Two 698 ball bearings (8 × 19 × 6 mm) carry the shaft of a drone's motor in one straight 19 mm bore. Their inner rings must be held 9 mm apart.

What the part has to do:

- Pass the end clamp of the shaft, 2.5 kN, from one inner ring to the other. It turns with them at up to 6,000 rpm.
- Touch neither outer ring. The inner rings end at about 11.5 mm diameter.
- Wait in place between the bearings during assembly. The 8 mm shaft, with a 0.4 mm chamfer, comes in last and from above, when nobody can see or reach the part.
- Stay clear of the bore once running.

12,000 a year.

A plain sleeve would do the clamping, but it could slip aside before the shaft arrives and block it. So the sleeve has a rim.

The sleeve is 9 mm long, 10.5 mm outside and 8.1 mm inside, and touches only the inner rings. The rim is 18.4 mm across, so in the 19 mm bore the part can lie at most 0.3 mm off centre. A 0.4 mm countersink at the upper end, with the shaft's own chamfer, catches that error. Once on the shaft the part is centred, and the rim runs clear of the bore.

The rim is 2 mm thick and starts 1.5 mm from the lower end, so it misses both outer rings.

It is turned from 6061-T6 bar, drilled, countersunk and parted off in one go. The countersunk end is the weakest, with 24 mm²: 2.5 kN gives about 100 MPa.

The model, in FreeCAD:

```python
"""Shaft spacer."""

import FreeCAD as App
import Part
from FreeCAD import Vector

LEAD_IN = 0.4
BEARING_W = 6
BEARINGS_Z = (5, 20)
SPACER_L = BEARINGS_Z[1] - BEARINGS_Z[0] - BEARING_W
SHAFT_SPACER_BORE, SHAFT_SPACER_D = 8.1, 10.5  # between the inner rings
SPACER_RIM_D, SPACER_RIM_Z = 18.4, (1.5, 3.5)  # keeps it in line until the shaft is in


def post(x, y, z0, z1, d):
    return Part.makeCylinder(d / 2, z1 - z0, Vector(x, y, z0))


spacer = post(0, 0, 0, SPACER_L, SHAFT_SPACER_D).fuse(post(0, 0, *SPACER_RIM_Z, SPACER_RIM_D))
spacer = spacer.cut(post(0, 0, 0, SPACER_L, SHAFT_SPACER_BORE))
spacer = spacer.cut(
    Part.makeCone(SHAFT_SPACER_BORE / 2, SHAFT_SPACER_BORE / 2 + LEAD_IN, LEAD_IN, Vector(0, 0, SPACER_L - LEAD_IN))
)

result = spacer.removeSplitter()
Part.show(result)
```
